A camera looks down on a waste belt from inside this closed cover, which is hosed down and must meet IP65. From below, a cap enters with a 109.9 mm spigot, 11 mm long, carrying an O-ring of 2.5 mm cord in a 106 mm groove; four M4 screws and a 4 mm dowel hold it. Camera and cable slack stand 215 mm above the mouth. The cover hangs between two bracket ears 50.8 mm apart. Their M6 tilt axis lies 78 mm behind the optical axis and 139 mm above the mouth, with M6 lock screws 24 mm lower. An M16 cable gland enters between the ears from behind. A hand may push with 150 N at either end. 150 a year.

A one-piece shell leaves the mouth as the only large joint to seal. At 150 a year that means a sand casting in A356, cast lying round a core held at the mouth, then machined and powder-coated.

The barrel has 4.5 mm walls and grows from 134 to 142 mm across under a round dome, 271 mm high in all, which clears the contents. At the mouth an inner flange 14 mm high is bored to 110 mm. The O-ring is squeezed from 2.5 to 2.0 mm, and a 30 degree lead-in lets it enter uncut. The flange's 11 mm land takes the M4 threads and the dowel on a 122 mm circle.

A keel 46 mm wide carries four bosses to a width of 50 mm, so each ear has 0.4 mm of play. Its flanks taper 2 degrees so that the pattern draws. A push on the mouth's far edge, 201 mm from the tilt axis, makes 150 x 0.201 = 30 N m, shared by four M6 threads 9.5 mm deep. The gland has a milled seat of 24 mm on the keel's back.

The model, in FreeCAD:

```python
"""Camera housing."""

import math
import FreeCAD as App
import Part
from FreeCAD import Vector

MOUTH_R, DOME_R, BARREL_H, HOUSING_WALL = 67, 71, 200, 4.5
MOUTH_BORE, MOUTH_H, MOUTH_RUN, LEAD_IN = 110, 14, 10, 1
MOUTH_LEAD = 30
KEEL_X, KEEL_W, KEEL_Z, KEEL_DRAFT = -90, 46, (90, 102, 178, 222), 2  # the mounting keel's corners, from below
TILT_X, TILT_Z, TILT_BOSS, TILT_FLARE, TILT_SPAN = -78, 139, 16, 2.5, 50  # the bosses' flanks lead into the bracket
TILT_THREAD, TILT_DRILL = 9.5, 12.5
CAMERA_GLAND_SEAT, CAMERA_GLAND_X, CAMERA_GLAND_THREAD = 24, -88, 15
LABEL, LABEL_AT, LABEL_DEEP = (30, 52), (6, 142), 1
LOCK_DROP = 24
TILT_HOLES = (TILT_Z, TILT_Z - LOCK_DROP)
CAP_BOLTS, CAP_THREAD, CAP_DRILL = 122, 9, 12
DOWEL_ANGLE = 70
DOWEL_REAM, DOWEL_DEEP, DOWEL_CORE, DOWEL_DRILL = 3.98, 8, 3.8, 11  # its press seat in the housing
SIDES = (-1, 1)


def at(origin, z=(0, 0, 1)):
    return App.Placement(Vector(*origin), App.Rotation(Vector(0, 0, 1), Vector(*z)))


def placed(shape, place):
    return shape.transformed(place.toMatrix())


def circle_of(diameter, count, start=0):
    return [(diameter / 2 * math.cos(a), diameter / 2 * math.sin(a)) for a in (math.radians(start + 360 * k / count) for k in range(count))]


def blind_hole(d, thread, core, deep):
    """A tapped hole that runs down from z = 0 and ends in the drill's point."""
    point = 0.3 * core
    corners = [(0, 0), (0, -deep), (core / 2, point - deep), (core / 2, -thread), (d / 2, -thread), (d / 2, 0), (0, 0)]
    profile = Part.Face(Part.makePolygon([Vector(x, 0, z) for x, z in corners]))
    return profile.revolve(Vector(0, 0, 0), Vector(0, 0, 1), 360)


def rounded(corners, y, inset=0):
    """A wire at y through convex (x, z, radius) corners, moved inwards by inset."""
    points = [Vector(x, y, z) for x, z, _ in corners]
    count = len(points)
    turns = []
    for i, p in enumerate(points):
        radius = corners[i][2]
        a = (p - points[i - 1]).normalize()
        b = (points[(i + 1) % count] - p).normalize()
        inwards = (b - a) * (1 / a.cross(b).Length)
        corner = p + inwards * inset
        if radius:
            r = radius - inset
            run = r * math.tan(a.getAngle(b) / 2)
            middle = corner + inwards * r - (b - a).normalize() * r
            turns.append((corner - a * run, middle, corner + b * run))
        else:
            turns.append((corner, None, corner))
    edges = []
    for i, (start, middle, end) in enumerate(turns):
        if middle is not None:
            edges.append(Part.Arc(start, middle, end).toShape())
        edges.append(Part.LineSegment(end, turns[(i + 1) % count][0]).toShape())
    return Part.Wire(edges)


def tapered(corners, y, end_y, taper):
    """A drafted block from its full outline at y to the smaller one at end_y."""
    inset = abs(end_y - y) * math.tan(math.radians(taper))
    return Part.makeLoft([rounded(corners, y), rounded(corners, end_y, inset)], True, True)


def domed(points, r):
    """A turned body whose (x, z) outline closes with a dome on the barrel."""
    outline = Part.makePolygon([Vector(x, 0, z) for x, z in points])
    bow = r * math.sqrt(0.5)
    dome = Part.Arc(Vector(r, 0, BARREL_H), Vector(bow, 0, BARREL_H + bow), Vector(0, 0, BARREL_H + r)).toShape()
    profile = Part.Face(Part.Wire(outline.Edges + [dome]))
    return profile.revolve(Vector(0, 0, 0), Vector(0, 0, 1), 360)


def housing_skin(inset):
    r = DOME_R - inset
    return domed([(0, BARREL_H + r), (0, 0), (MOUTH_R - inset, 0), (r, BARREL_H)], r)


def housing_room(bore):
    """What the core leaves, with the mouth's inner flange."""
    flare_z = MOUTH_H + MOUTH_RUN
    flare_r = MOUTH_R + (DOME_R - MOUTH_R) * flare_z / BARREL_H - HOUSING_WALL
    r = DOME_R - HOUSING_WALL
    return domed([(0, BARREL_H + r), (0, 0), (bore / 2, 0), (bore / 2, MOUTH_H), (MOUTH_BORE / 2 + 0.5, MOUTH_H + 1), (flare_r, flare_z), (r, BARREL_H)], r)


TILT_SEATS = [at((TILT_X, side * TILT_SPAN / 2, z), (0, side, 0)) for side in SIDES for z in TILT_HOLES]


def housing_outside():
    root = -MOUTH_R / 2
    keel = [(root, KEEL_Z[0] - 6, 0), (root, KEEL_Z[3] + 16, 0), (KEEL_X, KEEL_Z[2], 30), (KEEL_X, KEEL_Z[1], 6)]
    skin, under = housing_skin(0), housing_skin(LABEL_DEEP)
    # the bed of the type plate
    x, z = LABEL_AT
    w, h = LABEL[0] / 2 + 1, LABEL[1] / 2 + 1
    bed = [(x - w, z - h, 4), (x + w, z - h, 4), (x + w, z + h, 4), (x - w, z + h, 4)]
    label = tapered(bed, -(DOME_R + 1), -(DOME_R + 1) + 12, 10).cut(under)
    keels = [tapered(keel, 0, side * KEEL_W / 2, KEEL_DRAFT) for side in SIDES]
    boss_h = (TILT_SPAN - KEEL_W) / 2 + 1
    boss = Part.makeCone(TILT_BOSS / 2 + TILT_FLARE, TILT_BOSS / 2, boss_h, Vector(0, 0, -boss_h))
    bosses = [placed(boss, seat) for seat in TILT_SEATS]
    return skin.multiFuse(keels + bosses).removeSplitter().cut(label)


CAP_SCREWS = circle_of(CAP_BOLTS, 4, 45)
DOWEL_AT = circle_of(CAP_BOLTS, 1, DOWEL_ANGLE)[0]
MOUTH_LEAD_H = LEAD_IN / math.tan(math.radians(MOUTH_LEAD))
CAMERA_ENTRY = at((CAMERA_GLAND_X, 0, TILT_Z), (-1, 0, 0))

outside, room = housing_outside(), housing_room(MOUTH_BORE)
cap_hole, tilt_hole = blind_hole(4, CAP_THREAD, 3.3, CAP_DRILL), blind_hole(6, TILT_THREAD, 5, TILT_DRILL)
dowel_hole = blind_hole(DOWEL_REAM, DOWEL_DEEP, DOWEL_CORE, DOWEL_DRILL)

housing = outside.cut(room)
housing = housing.cut(Part.makeCone(MOUTH_BORE / 2 + LEAD_IN, MOUTH_BORE / 2, MOUTH_LEAD_H))
for x, y in CAP_SCREWS:
    housing = housing.cut(placed(cap_hole, at((x, y, 0), (0, 0, -1))))
housing = housing.cut(placed(dowel_hole, at((*DOWEL_AT, 0), (0, 0, -1))))
for seat in TILT_SEATS:
    housing = housing.cut(placed(tilt_hole, seat))
for tool in (
    Part.makeCylinder(CAMERA_GLAND_SEAT / 2, 5),
    Part.makeCylinder(8, CAMERA_GLAND_THREAD, Vector(0, 0, -CAMERA_GLAND_THREAD)),  # M16 x 1.5
    Part.makeCylinder(7.25, 32, Vector(0, 0, -32)),
):
    housing = housing.cut(placed(tool, CAMERA_ENTRY))

result = housing
Part.show(result)
```
